To free an optical module from its cage, this piece slides 1.7 mm forward and lifts two 4 N cage tabs flush with the module's flanks at x ±20.75; 20,000 a year are wanted. In mm from mid-plane, rear edge and underside, the tabs catch a shoulder at y 68.6, and the way to them is a channel on each flank from x 19.0 to 19.7 and z 4.2 to 7.6. It straddles a head 41.4 wide and 13.5 high, in front of a collar that ends at y 95.5; with it, the outside may be 42.5 wide and 14 high. Notches below its side plates, from y 99.1 to 104 and z 3.2 to 4.2, take its stop tabs. A bail's toes push it forward from y 104.2 at z 4.3 to 6; 1.6 diameter springs in closed pockets at x ±19.95, z 11.4 push it back from y 99; and, when shut, the bail's paddles at x 19 to 19.8, z 8, y 100.9 must hold it against a 90 N tug. Two screws with 2.5 heads at (±16.8, 102.2) are driven with it in place.

Half-hard 304 strip, 0.4 thick, fits the channel with play. A progressive die makes the piece in one: a bridge over the head, two side plates and two long arms. Inside bends are one thickness.

- Each arm ends in a 45 degree hump. Its crest rests at y 67, behind the shoulder, and moves to 68.7, with its outer face at x 20.75.
- Bent tabs at y 104.2 take the bail's toes.
- Tongues end at y 100.7, 0.2 from the paddles. At 45 N each, with a lever of 1.5, the 2.0 wide tongue sees at most 67.5 / (0.4 x 2² / 6) = about 250 MPa in bending. But the tongue hangs by a bend from the top of its window, and above the bend the same 67.5 N mm twists the strip. A root only 2.0 wide would see 67.5 / (0.29 x 2 x 0.4²) = about 730 MPa of shear, where half-hard 304 yields at about 440, and the tongues would give way at about 55 N of the 90 N tug. So their roots run forward to y 102.4 wherever they lie outside x 20.2, clear of the paddles; 3.7 wide, they see 67.5 / (0.31 x 3.7 x 0.4²) = about 370 MPa.
- Lances with their front edge at y 99 carry the springs. They are pressed in after fitting, because the springs lie in closed pockets.
- Holes of 3.3 in the bridge let the screws through.

The model, in FreeCAD:

```python
"""Slider."""

import math

import FreeCAD as App
import Part
from FreeCAD import Vector

HEAD_FLANK = 21.25
HEAD_TOP = 14
COLLAR_Y = 95.5
GAP = 0.1  # play between cast faces, and round the slider
RIM = 4.2
STRIP = 0.4
BEND_R = 0.4  # inside radius, the least that the slider bears
BEND = BEND_R + STRIP / 2  # radius of the strip's middle
SLIDER_X, SLIDER_FOOT = HEAD_FLANK - STRIP / 2, RIM + GAP
BRIDGE_END, BRIDGE_HOLE, SIDE_END = 105.1, 3.3, 104.4
ARM_X, ARM_TOP, HUMP_Y, HUMP_X = 19.3, 7.4, 67, 20.8  # at rest the ramp lies behind the shoulder, and the crest within the flank
STOP_TAB, STOP_FOOT = (99.4, 102), 3.4
WINDOW, SPRING_WINDOW = (98.1, 102.9, 6, 8.6), (100.9, 103.2, 10.1, 11.8)
SLIT, LANCE_Y, LANCE_Z = 0.5, (97.7, 99), (9.1, 12)
DRIVE_Y, DRIVE_TOP, TAB_TIP = 104.2, 6, 19.1
TONGUE_TAB, TONGUE_TIP = (98.7, 100.7), 19.25  # the shut bail stands 0.2 before it
ROOT_TAB, ROOT_TIP = (100.7, 102.4), 20.2  # widens the tongue's root against twist, outside the paddle
GUARD_Z = (8.9, 11.5)
GUARD_TIP = 20.05
SPRING_Z = 11.4
ARM_JOGGLE_Y, GUARD_Y = (94.85, 94.4), (107, 107.35)
HUMP_RUN = HUMP_X - ARM_X
BRIDGE_PATH = [(0, HEAD_TOP - STRIP / 2), (SLIDER_X, HEAD_TOP - STRIP / 2), (SLIDER_X, LANCE_Z[1])]
ARM_PATH = [(SLIDER_X, COLLAR_Y + 1), (SLIDER_X, ARM_JOGGLE_Y[0]), (ARM_X, ARM_JOGGLE_Y[1]),
            (ARM_X, HUMP_Y + HUMP_RUN), (HUMP_X, HUMP_Y), (ARM_X, HUMP_Y - HUMP_RUN)]
DRIVE_PATH = [(SLIDER_X, DRIVE_Y - 1), (SLIDER_X, DRIVE_Y + STRIP / 2), (TAB_TIP, DRIVE_Y + STRIP / 2)]
GUARD_PATH = [(SLIDER_X, SIDE_END), (SLIDER_X, GUARD_Y[0]), (GUARD_TIP, GUARD_Y[1])]
LANCE_PATH = [(SLIDER_X, LANCE_Z[1] + STRIP), (SLIDER_X, SPRING_Z), (TAB_TIP, SPRING_Z)]
TONGUE_PATH = [(SLIDER_X, LANCE_Z[0]), (SLIDER_X, WINDOW[3] - BEND), (TONGUE_TIP, WINDOW[3] - BEND)]
ROOT_PATH = [(SLIDER_X, LANCE_Z[0]), (SLIDER_X, WINDOW[3] - BEND), (ROOT_TIP, WINDOW[3] - BEND)]
HEAD_SCREWS = [(-16.8, 102.2), (16.8, 102.2)]


def span(u0, u1, v0, v1):
    """A rectangle of the side plate between two pairs of coordinates."""
    return Part.makeBox(STRIP, u1 - u0, v1 - v0, Vector(HEAD_FLANK - STRIP, u0, v0))


def bent(path):
    """The section of a strip that is bent along this middle line."""
    points = [Vector(x, y, 0) for x, y in path]
    edges = []
    # Up one face of the strip, and back down the other
    for way in points, points[::-1]:
        runs = [(b - a).normalize() for a, b in zip(way, way[1:])]
        sides = [Vector(-d.y, d.x, 0) * (STRIP / 2) for d in runs]
        start = way[0] + sides[0]
        for corner, d0, d1, n0, n1 in zip(way[1:], runs, runs[1:], sides, sides[1:]):
            turn = d0.getAngle(d1)
            setback = BEND * math.tan(turn / 2)
            p = corner - d0 * setback + n0
            q = corner + d1 * setback + n1
            rise = p.distanceToPoint(q) / 2 * math.tan(turn / 4)
            middle = (p + q) * 0.5 + (d0 - d1).normalize() * rise
            edges += [Part.makeLine(start, p), Part.Arc(p, middle, q).toShape()]
            start = q
        end = way[-1] + sides[-1]
        edges += [Part.makeLine(start, end), Part.makeLine(end, way[-1] - sides[-1])]
    return Part.Face(Part.Wire(edges))


def bent_upright(path, rear, front):
    """A strip that is bent in the XZ plane, from rear to front along Y."""
    section = bent(path).rotated(Vector(0, 0, 0), Vector(1, 0, 0), 90)
    return section.translated(Vector(0, rear, 0)).extrude(Vector(0, front - rear, 0))


def slider_side():
    """A side plate of the slider, without its bent tabs."""
    drive, guard, top = DRIVE_Y + STRIP / 2 - BEND, GUARD_Y[0] - BEND, HEAD_TOP - STRIP / 2 - BEND
    outline = [(COLLAR_Y, top), (COLLAR_Y, SLIDER_FOOT), (drive, SLIDER_FOOT), (drive, DRIVE_TOP), (SIDE_END, DRIVE_TOP),
               (SIDE_END, GUARD_Z[0]), (guard, GUARD_Z[0]), (guard, GUARD_Z[1]), (BRIDGE_END, GUARD_Z[1]), (BRIDGE_END, top)]
    wire = Part.makePolygon([Vector(HEAD_FLANK, y, z) for y, z in outline + outline[:1]])
    side = Part.Face(wire).extrude(Vector(-STRIP, 0, 0))
    side = side.fuse(span(*STOP_TAB, STOP_FOOT, SLIDER_FOOT))
    side = side.cut(span(STOP_TAB[1], STOP_TAB[1] + SLIT, SLIDER_FOOT, SLIDER_FOOT + STRIP))
    side = side.cut(span(drive - STRIP / 2, SIDE_END, DRIVE_TOP, DRIVE_TOP + SLIT))
    for window, radius in (WINDOW, STRIP / 2), (SPRING_WINDOW, 0.6), ((LANCE_Y[0] - SLIT, LANCE_Y[1] + SLIT, *LANCE_Z), STRIP / 2):
        opening = span(*window)
        corners = [e for e in opening.Edges if abs(e.tangentAt(e.FirstParameter).x) > 0.9]
        side = side.cut(opening.makeFillet(radius, corners))
    return side


lances = True

slider = bent_upright(BRIDGE_PATH, COLLAR_Y, BRIDGE_END)
slider = slider.fuse(slider_side())
# The arm with its hump, the tab that the bail pushes, and the guard
for path, (low, high) in (ARM_PATH, (SLIDER_FOOT, ARM_TOP)), (DRIVE_PATH, (SLIDER_FOOT, DRIVE_TOP)), (GUARD_PATH, GUARD_Z):
    slider = slider.fuse(bent(path).translated(Vector(0, 0, low)).extrude(Vector(0, 0, high - low)))
# The tongue that the shut bail blocks, with its wider root, and the lance that the spring bears on
for path, (rear, front) in [(TONGUE_PATH, TONGUE_TAB), (ROOT_PATH, ROOT_TAB)] + [(LANCE_PATH, LANCE_Y)] * lances:
    slider = slider.fuse(bent_upright(path, rear, front))
slider = slider.fuse(slider.mirror(Vector(0, 0, 0), Vector(1, 0, 0)))
for x, y in HEAD_SCREWS:
    slider = slider.cut(Part.makeCylinder(BRIDGE_HOLE / 2, STRIP, Vector(x, y, HEAD_TOP - STRIP)))

result = slider.removeSplitter()
Part.show(result)
```
